People walk close beside this robot's outboard wheels, which throw water and can catch a trouser leg. A cover is needed over the upper half of each wheel.

- Datum: wheel's middle on the axle, z away from the body, mm.
- Knobbed tyre: 318 across, 67 wide.
- The cover moves with the sprung axle. It is held by an upright half disc of radius 72, from z = −87 to −77, with M4 threads in its rim at 30, 90 and 150 degrees, at z = −82.
- The body's wall is at z = −90 and must not be touched.
- A brake fills radius 53 from z = −57 to −31.
- Nothing beyond z = 85.
- It goes on last, from above, over the fitted wheel.
- A hand may lean on it with 100 N. Visible; stones, rain and sun. 40 a year.

Because it must drop over a fitted wheel, the fender is exactly a half turn of one section. That section runs from an outer skirt over a round crown, down the inner side and into a neck towards the body.

As it rides on the axle, it can lie close to the tyre whatever the springs do. At radius 178 and 86 mm width it clears the knobs by 16 mm at the crown and 6.5 mm at the sides. The neck's inner radius of 72 mm fits the half disc and passes over the brake. It ends 3 mm short of the body. Three 4.5 mm holes take the screws from outside.

PA12 printed from powder is tough enough for stones, and 40 a year don't pay for a mould. The wall is 3 mm throughout, and a 10 mm blend leads into the neck, where a leaning hand bends it most. It is filled and painted for its looks and against sun.

The part in CadQuery (millimetres):

```python
"""Fender."""

import math
import cadquery as cq

CLEAR = {3: 3.4, 4: 4.5, 5: 5.5, 6: 6.6}  # clearance holes
FENDER_R, FENDER_HALF, FENDER_WALL, SKIRT_R, NECK_R, NECK_BLEND, NECK_END = 178, 43, 3, 108, 75, 10, -87
FENDER_SCREWS = (30, 90, 150)
PLATE_T = 10


def circle_of(radius, angles):
    return [(radius * math.cos(math.radians(a)), radius * math.sin(math.radians(a))) for a in angles]


PLATE_R = NECK_R - FENDER_WALL

centre = FENDER_R - FENDER_HALF
knee_x, knee_z = NECK_R + NECK_BLEND, -FENDER_HALF - NECK_BLEND
inner_half = FENDER_HALF - FENDER_WALL
inner_blend = NECK_BLEND + FENDER_WALL
diagonal = math.sqrt(0.5)

# The fender's section as (radius, z), from the outer skirt over the crown to the neck, and back inside.
fender = (
    cq.Workplane("XZ")
    .moveTo(SKIRT_R, FENDER_HALF)
    .lineTo(centre, FENDER_HALF)
    .threePointArc((FENDER_R, 0), (centre, -FENDER_HALF))
    .lineTo(knee_x, -FENDER_HALF)
    .threePointArc(
        (knee_x - NECK_BLEND * diagonal, knee_z + NECK_BLEND * diagonal),
        (NECK_R, knee_z),
    )
    .lineTo(NECK_R, NECK_END)
    .lineTo(PLATE_R, NECK_END)
    .lineTo(PLATE_R, knee_z)
    .threePointArc(
        (knee_x - inner_blend * diagonal, knee_z + inner_blend * diagonal),
        (knee_x, -inner_half),
    )
    .lineTo(centre, -inner_half)
    .threePointArc((centre + inner_half, 0), (centre, inner_half))
    .lineTo(SKIRT_R, inner_half)
    .close()
    .revolve(180, (0, 0, 0), (0, 1, 0))
)

for x, y in circle_of(1, FENDER_SCREWS):
    origin = (x * (NECK_R + 1), y * (NECK_R + 1), NECK_END + PLATE_T / 2)
    screw = (
        cq.Workplane(cq.Plane(origin=origin, xDir=(0, 0, 1), normal=(-x, -y, 0)))
        .circle(CLEAR[4] / 2)
        .extrude(FENDER_WALL + 2)
    )
    fender = fender.cut(screw)

result = fender
```
